- Connects the two side plates of a prosthetic shin to the tube above its foot.
- Needed: ten a year.
- Datum: knee axis in the leg's mid-plane; (y back, z up), mm.
- Plates: 5 thick, inner faces at x ±29. They offer 10 mm reamed holes at (−20,−166), (12,−187) and countersunk M5 holes at (−14,−187), (−1,−187), (−7,−164).
- Drive trunnions: 10 mm pins from both sides at (16,−170), each with an M5 keeper at (6.9,−164.8).
- The drive, 45 wide, rocks between the plates and reaches down to z −226.
- Tube: 30 mm outside, drawn to h9, 2 mm wall, on the vertical axis, top at z −238. It must be removable and free to turn for alignment. The foot's adapter starts at z −278.
- Loads: 1,000 N at 110 mm ahead of the tube; 2.3 kN on each trunnion.

Toe-off bends this joint with 110 Nm, half to each plate. Screws alone would slip, so two 9.98 mm pegs are milled onto each side, 38 mm apart. Each takes 55 / 0.038 = 1.4 kN, and three M5 a side only clamp.

The part is milled from 7075-T6. A 47 mm channel, open front and back, lets the 45 mm drive rock. Its floor at z −228 clears the drive, and 10 mm of metal remains above the tube. The cheeks are 5.5 mm thick and support the trunnions beside the plates.

Below, a 30.02 mm seat takes 28 mm of tube and ends 12 mm above the foot's adapter. A 1.5 mm slit and an M5 pinch screw in front close it, so the tube can be turned and then locked. The wall is thinned above the screw's lug, with a 3 mm radius at its root, so that the jaws flex and the screw's force reaches the tube.

The slit is cut by an 80 mm saw that stops with its axis at (−47,−263). That leaves its arbor's collar a radius of 21.5 mm in front of the lug, and inside the seat the slit ends 1 mm below the floor. A 50 mm saw would have to stop with its axis 6.5 mm ahead of the lug; such a saw has a 13 mm bore, and its arbor's collar would hit the lug.

CAD program (build123d, mm):

```python
"""Yoke. Joins both side plates to the pylon. Two fitted pegs a side take the shin's bending, and the screws only clamp."""

import math
from build123d import *

RIGHT, LEFT = SIDES = (-1, 1)  # the wearer's sides, as the sign of x
CLEAR = {2.5: 2.9, 3: 3.4, 4: 4.5, 5: 5.5, 6: 6.6}
LEAD_IN = 0.4
SLIP = 0.02  # off a pin or peg that is pushed into a reamed hole
PLATE_X = 29
PLATE_R = 30
TRUNNION_Y, TRUNNION_Z = TRUNNION_AT = (16, -170)
TRUNNION_D = 10
KEEPER_R, KEEPER_ANGLE = 10.5, 150  # a screw whose head laps the trunnion's flange
YOKE_PEGS, PEG_D, PEG_L, YOKE_SCREWS = [(-20, -166), (12, -187)], 10, 4, [(-14, -187), (-1, -187), (-7, -164)]
YOKE_GAP, YOKE_ROOT_R, YOKE_TOP, YOKE_HIP, YOKE_FLOOR, YOKE_BLEND = 47, 4, -156, -192, -228, 8
YOKE_WAIST, YOKE_WAIST_Z, YOKE_STEP_R, YOKE_BEVEL, LUG_RAMP = (53, 39), -212, 1.5, 4, (-245, -251)
LUG_NECK, CLAMP_ROOT_R = 16.5, 3  # the wall is thinned above the pinch lug, where the jaws flex
PYLON_D = 30
CLAMP_L = 28
PYLON_CLAMP = dict(bore=PYLON_D, play=0.02, d=37, floor=10, length=CLAMP_L, pinch=5, saw=15)  # a 30 H8 seat; the pinch screw is tightened to 5 Nm
SLIT_W = 1.5
SLIT_SAW_D = 80  # the collar of a 50 mm saw's arbor would hit the pinch lug
LUG_W = 16
LUG_BLEND_R = 7.5
LUG_CORNER = 2
PINCH_SEAT = 8
PYLON_Z = YOKE_FLOOR - PYLON_CLAMP["floor"]
FAR = 400


def turned(*points):
    """The half section through points (radius, z), for a revolve about Z."""
    return Face(Wire.make_polygon([(r, 0, z) for r, z in points]))


def facing(point, way):
    return Plane(point, z_dir=way).location


def ring(pcd, count, start=45):
    return [(pcd / 2 * math.cos(a), pcd / 2 * math.sin(a)) for a in (math.radians(start + 360 * k / count) for k in range(count))]


def Bore(d, depth, sink=None):
    """A hole from the workplane down, with a lead-in at its mouth; sink gives a wider cone."""
    lead = (sink - d) / 2 if sink else LEAD_IN
    return BasePartObject(Solid.revolve(turned((0, 0), (d / 2 + lead, 0), (d / 2, -lead), (d / 2, -depth), (0, -depth)), 360, Axis.Z), mode=Mode.SUBTRACT)


def Round(d, z0, z1, mode=Mode.ADD):
    """A cylinder of diameter d from z0 to z1."""
    return BasePartObject(Solid.make_cylinder(d / 2, z1 - z0, Plane.XY.offset(z0)), mode=mode)


KEEPER_AT = tuple(a + b for a, b in zip(TRUNNION_AT, ring(2 * KEEPER_R, 1, KEEPER_ANGLE)[0]))


def yoke_outline():
    """From the side: cheeks, waist, neck, and the ramp out to the pinch lug."""
    waist, lug, mouth = YOKE_WAIST[1] / 2, pinch_place(PYLON_CLAMP)[2] + 0.5, PYLON_Z - CLAMP_L
    with BuildSketch(Plane.YZ) as outline:
        Polygon((PLATE_R, YOKE_TOP), (-PLATE_R, YOKE_TOP), (-PLATE_R, YOKE_HIP), (-waist, YOKE_FLOOR), (-LUG_NECK, LUG_RAMP[0]), (-lug, LUG_RAMP[1]), (-lug, mouth),
                (waist, mouth), (waist, YOKE_FLOOR), (PLATE_R, YOKE_HIP), align=None)
        fillet(outline.vertices().sort_by(Axis.Y)[2:], YOKE_BLEND)
    return outline.sketch


def pinch_place(clamp):
    """The pinch screw's distance from the tube's axis and from the clamp's mouth, and the lug's reach."""
    out = clamp["bore"] / 2 + clamp["pinch"] / 2 + 2
    return out, clamp["pinch"] + 2, out + clamp["pinch"] + 1


def pinch_head(clamp):
    return 1.5 * clamp["pinch"] + 1.5


def slit_centre(clamp):
    """Where the slitting saw stops: in front of the lug, with the slit short of the seat's floor."""
    return -(clamp["bore"] / 2 + SLIT_SAW_D / 2 - 8), clamp["saw"] - clamp["floor"] - SLIT_SAW_D / 2


def clamp_outline(clamp):
    with BuildSketch() as outline:
        Circle(clamp["d"] / 2)
        Rectangle(LUG_W, pinch_place(clamp)[2], align=(Align.CENTER, Align.MAX))
        fillet(outline.vertices().group_by(Axis.Y)[1], LUG_BLEND_R)
        fillet(outline.vertices().group_by(Axis.Y)[0], LUG_CORNER)
    return outline.sketch


def slit_socket(blank, clamp, top=0):
    """Bores, slits and taps a tube clamp that hangs under top, with its pinch lug toward -y."""
    mouth, (out, up, _) = top - clamp["floor"] - clamp["length"], pinch_place(clamp)
    with BuildPart() as part:
        add(blank)
        with Locations(facing((0, 0, mouth), (0, 0, -1))):
            Bore(clamp["bore"] + clamp["play"], clamp["length"])
        with BuildSketch(Plane.YZ):
            y, z = slit_centre(clamp)
            with Locations((y, top + z - SLIT_SAW_D / 2)):
                SlotCenterToCenter(SLIT_SAW_D, SLIT_SAW_D, rotation=90)
        extrude(amount=SLIT_W / 2, both=True, mode=Mode.SUBTRACT)
        with Locations(facing((0, -out, mouth + up), (1, 0, 0))):
            Round(clamp["pinch"], -clamp["d"], 0, mode=Mode.SUBTRACT)
            Round(CLEAR[clamp["pinch"]], 0, clamp["d"], mode=Mode.SUBTRACT)
            Round(pinch_head(clamp), PINCH_SEAT, clamp["d"], mode=Mode.SUBTRACT)
    return part.part


flank = YOKE_WAIST[0] / 2
with BuildPart() as yoke:
    with BuildSketch(Plane.XZ) as front:
        Polygon((0, PYLON_Z), (flank - YOKE_BEVEL, PYLON_Z), (flank, PYLON_Z + YOKE_BEVEL), (flank, YOKE_WAIST_Z), (PLATE_X, YOKE_WAIST_Z), (PLATE_X, YOKE_TOP),
                (YOKE_GAP / 2, YOKE_TOP), (YOKE_GAP / 2, YOKE_FLOOR), (0, YOKE_FLOOR), align=None)
        fillet(front.vertices().sort_by_distance((YOKE_GAP / 2, YOKE_FLOOR))[0], YOKE_ROOT_R)
        fillet(front.vertices().sort_by_distance((flank, YOKE_WAIST_Z))[0], YOKE_STEP_R)
        mirror(about=Plane.YZ)
    extrude(amount=FAR, both=True)
    extrude(Pos(0, 0, PYLON_Z) * clamp_outline(PYLON_CLAMP), CLAMP_L, dir=(0, 0, -1))
    fillet(yoke.faces().filter_by(Plane.XY).sort_by(Axis.Z)[1].inner_wires()[0].edges(), CLAMP_ROOT_R)
    extrude(yoke_outline(), FAR, both=True, mode=Mode.INTERSECT)
    with Locations(*[facing((side * PLATE_X, y, z), (side, 0, 0)) for side in SIDES for y, z in YOKE_PEGS]):
        Round(PEG_D - SLIP, 0, PEG_L)
    ends = yoke.edges().group_by(Axis.X)
    chamfer(ends[0] + ends[-1], LEAD_IN)
    with Locations(*[facing((side * PLATE_X, *TRUNNION_AT), (side, 0, 0)) for side in SIDES]):
        Bore(TRUNNION_D, PLATE_X)
    with BuildSketch(Plane.YZ):
        with Locations(*YOKE_SCREWS, KEEPER_AT):
            Circle(5 / 2)
    extrude(amount=PLATE_X, both=True, mode=Mode.SUBTRACT)

result = slit_socket(yoke.part, PYLON_CLAMP, YOKE_FLOOR)
```
